A small indoor tracked robot needs two identical platforms, one 30 mm above the other, 4,000 a year, each able to carry 30 N between its pillars. Measured from the centre of the top face with X forward, M3 screws to the side frames sit at (±33, ±73.5) and (±63.5, ±73.5), M3 pillars at (±90, ±70), M2.5 screws for a circuit board at (-58, ±7.5) and (-36, -11), and for a battery box at (-63, 0) and (-43, 0); the tracks begin at y = ±91.5. At the front it holds two M12 lamps 62 mm apart, 15 mm below the top face and aimed 6° up, and a camera clip whose 20 mm wide tongue is gripped in a 4 mm gap at x = 90 and bears on an edge 28 mm lower, while a 12.2 x 23 mm servo and the wires from below also need openings.

Everything here hangs on a flat field with one face turned down, so I laser-cut 1.9 mm 5052 and fold it once. At 4,000 a year a die for so many openings isn't worth buying.

The field is 200 x 162 mm, which leaves 10.5 mm to each track. The front lip is 112 mm wide and bent 84°, so the lamps in its 12.5 mm holes look 6° up. Its inside radius equals the sheet's thickness. The lip ends 28 mm down, where the clip's tongue bears.

A 90 x 4 mm slot takes that tongue anywhere along its length. An equal slot at the rear has no job here. The servo gets a 12.5 x 25 mm opening, and the wires rise through one of 21.5 x 43 mm.

That large opening and the holes beside it leave about 75 mm of metal. With 30 N at the middle of 180 mm, the stress is 1,350 / 45 = 30 MPa, far below yield.

The model, in build123d:

```python
"""Deck."""

from build123d import *

SIDES = (-1, 1)  # right, left
SHEET = 1.9  # the stock gauge nearest to 2
BEND_R = SHEET
M3_CLEAR = 3.4
M25_CLEAR = 2.7
DECK_L, DECK_W, DECK_R = 200, 162, 10
LIP_W, LIP_L, LIP_R, LIP_ANGLE = 112, 24.5, 10, 84
LAMP_Y, LAMP_DOWN, LAMP_HOLE = 31, 12, 12.5
POST_X, POST_Y = 90, 70
FRAME_XS, FRAME_Y = (33, 63.5), 73.5
END_SLOT_X, END_SLOT_L, END_SLOT_W = 90, 90, 4
WIRE_HOLE_Y, WIRE_HOLE_D = 47, 15
SHIELD_SCREWS = [(-58, 7.5), (-58, -7.5), (-36, -11)]
HOLDER_SCREWS = [(-63, 0), (-43, 0)]
TIE_SLOT_X, TIE_SLOT_Y, SLOT_L, SLOT_W = -32.5, 36, 23, 3
TIE_HOLE = (-29, 11)


def both(spots):
    """The spots on both sides of the middle line."""
    return [(x, s * y) for x, y in spots for s in SIDES]


def corners(spots):
    """The spots in all four quarters."""
    return [(s * x, y) for x, y in both(spots) for s in SIDES]


POST_SPOTS = corners([(POST_X, POST_Y)])
FRAME_SPOTS = corners([(x, FRAME_Y) for x in FRAME_XS])
DECK_HOLES = {
    M3_CLEAR: POST_SPOTS + FRAME_SPOTS + corners([(10.5, FRAME_Y), (40, 67.5), (56, 67.5), (40, 52.5), (56, 52.5), (33, 47.5), (63.5, 47.5)])
    + both([(16.5, 44), (79.5, 44), SHIELD_SCREWS[0]]) + [HOLDER_SCREWS[0], (-53, 0), (-26.5, 0)],
    M25_CLEAR: both([(-36, 3.5), SHIELD_SCREWS[2], (-36, 18.5), (-43, 11), TIE_HOLE, (16, 22), (64, 22)])
    + [HOLDER_SCREWS[1], (16, -28.5), (64, -28.5), (22.5, -21), (51, -21), (22.5, 25.5), (30.5, 25.5), (38, 25.5), (59, 25.5), (39, 12)],
    WIRE_HOLE_D: both([(0, WIRE_HOLE_Y)]),
    14: [(-76, 0)],
    8: both([(48, 39.5), (72.5, 33.5)]),
}
DECK_SLOTS = [  # x, y, length, width, angle
    *[(s * END_SLOT_X, 0, END_SLOT_L, END_SLOT_W, 90) for s in SIDES],
    *[(x, y, SLOT_L, SLOT_W, 0) for x, y in both([(0, 62.5), (TIE_SLOT_X, TIE_SLOT_Y)])],
    *[(x, y, 20, 3, -45 if x * y > 0 else 45) for x, y in corners([(82.5, 62.5)])],
    (46.5, 0, 32, 3, 90),
]
SERVO_CUTS = [  # x, width, length, length over the screw notches, their width, their places
    (-8, 21.5, 43, 53, 3, (-5, 5)),  # standard servo
    (77, 12.5, 25, 33, 2.5, (0,)),  # micro servo
]


def deck_face():
    """The deck's flat field with all its openings."""
    with BuildSketch() as field:
        RectangleRounded(DECK_L, DECK_W, DECK_R)
        for d, spots in DECK_HOLES.items():
            with Locations(*spots):
                Circle(d / 2, mode=Mode.SUBTRACT)
        for x, y, length, width, angle in DECK_SLOTS:
            with Locations((x, y)):
                SlotOverall(length, width, rotation=angle, mode=Mode.SUBTRACT)
        for x, width, length, over, notch, places in SERVO_CUTS:
            with Locations((x, 0)):
                RectangleRounded(width, length, 0.5, mode=Mode.SUBTRACT)
                with Locations(*[(dx, 0) for dx in places]):
                    SlotOverall(over, notch, rotation=90, mode=Mode.SUBTRACT)
    return field.sketch


def lip_face():
    """The lip, from the end of its bend along x."""
    with BuildSketch() as lip:
        Rectangle(LIP_L, LIP_W, align=(Align.MIN, Align.CENTER))
        fillet(lip.vertices().group_by(Axis.X)[-1], LIP_R)
        with Locations(*both([(LAMP_DOWN, LAMP_Y)])):
            Circle(LAMP_HOLE / 2, mode=Mode.SUBTRACT)
    return lip.sketch


LIP_AXIS = Axis((DECK_L / 2, 0, -SHEET - BEND_R), (0, 1, 0))
LIP_AT = Pos(LIP_AXIS.position) * Rot(0, LIP_ANGLE, 0) * Pos(0, 0, SHEET + BEND_R)  # the lip's outer face

field, lip = deck_face(), lip_face()
with BuildPart() as deck:
    extrude(field, amount=SHEET, dir=(0, 0, -1))
    with BuildSketch(Plane.YZ.offset(DECK_L / 2)):
        Rectangle(LIP_W, SHEET, align=(Align.CENTER, Align.MAX))
    revolve(axis=LIP_AXIS, revolution_arc=LIP_ANGLE)
    extrude(LIP_AT * lip, amount=SHEET, dir=-Plane(LIP_AT).z_dir)

result = deck.part
```
